A floor-cleaning crawler hands its dirty air and water to the extractor through a short pipe at the rear, 40 of them a year. Measured from the pipe's front face, a 2 inch cam-lock coupler slides over the first 40 mm: it needs a 63 mm outside, a face that seals on a 50.8 x 66.7 mm gasket, and a hollow groove of 11 mm radius, 56.5 mm across its root, centred at 21.5 mm. A 6 mm post with a 63.3 mm hole holds the pipe at 51 to 57 mm, and a 6 mm rib props it from below at 57 to 88 mm. A flange with the same hole sits at 96 to 112 mm, and its sealing face must stay clear of weld. Up to 83 l/s passes with grit, and the hose fittings upstream have a 48 mm bore.

The coupler fixes the outside and the groove, so the choices are bore, length and material. A 48 mm bore continues the hose fittings without a step that would catch debris. It leaves a wall of 7.5 mm, and 4.25 mm under the groove, ample for a few kPa of vacuum and the cams' grip.

I turn it from 304, which welds to post and flange and stands the slurry. Bore, nose and groove come from the lathe, so the cams pull the face squarely onto its gasket. The pipe is 108 mm long and so ends 4 mm inside the flange's sealing face, which leaves a recess for the inner weld. The nose has a 1 mm outer chamfer to enter the coupler, and the rear mouth is broken by 0.5 mm.

CAD program (FreeCAD, mm):

```python
"""Suction stub. Its nose has the hollow groove that the coupler's cams roll into."""

import FreeCAD as App
import Part
from FreeCAD import Vector

SUCTION_BORE = 48
STUB_Y = 1149
FLANGE_Y = 1245
STUB_D, STUB_GROOVE, CAM_R, CAM_AT = 63, 56.5, 11, 21.5  # 2 inch cam-lock adapter, EN 14420-7: its hollow groove lies CAM_AT behind the nose
FLANGE_T = 16


def half_section(points):
    """The face of a turned shape from its corners (diameter, z), or (diameter, z, chamfer)."""
    plain, corners = [Vector(p[0] / 2, 0, p[1]) for p in points], []
    for k, p in enumerate(points):
        near = (plain[k - 1], plain[(k + 1) % len(points)])
        corners += [plain[k] + (q - plain[k]).normalize() * p[2] for q in near] if len(p) > 2 else [plain[k]]
    return Part.Face(Part.makePolygon(corners + corners[:1]))


def turned(*points):
    return half_section(points).revolve(Vector(0, 0, 0), Vector(0, 0, 1), 360)


CAM_X = STUB_GROOVE / 2 + CAM_R

length = FLANGE_Y + FLANGE_T - 4 - STUB_Y
stub = turned((SUCTION_BORE, 0), (STUB_D, 0, 1), (STUB_D, length, 0.5), (SUCTION_BORE, length, 0.5))
stub = stub.cut(Part.makeTorus(CAM_X, CAM_R, Vector(0, 0, CAM_AT)))

result = stub
Part.show(result)
```
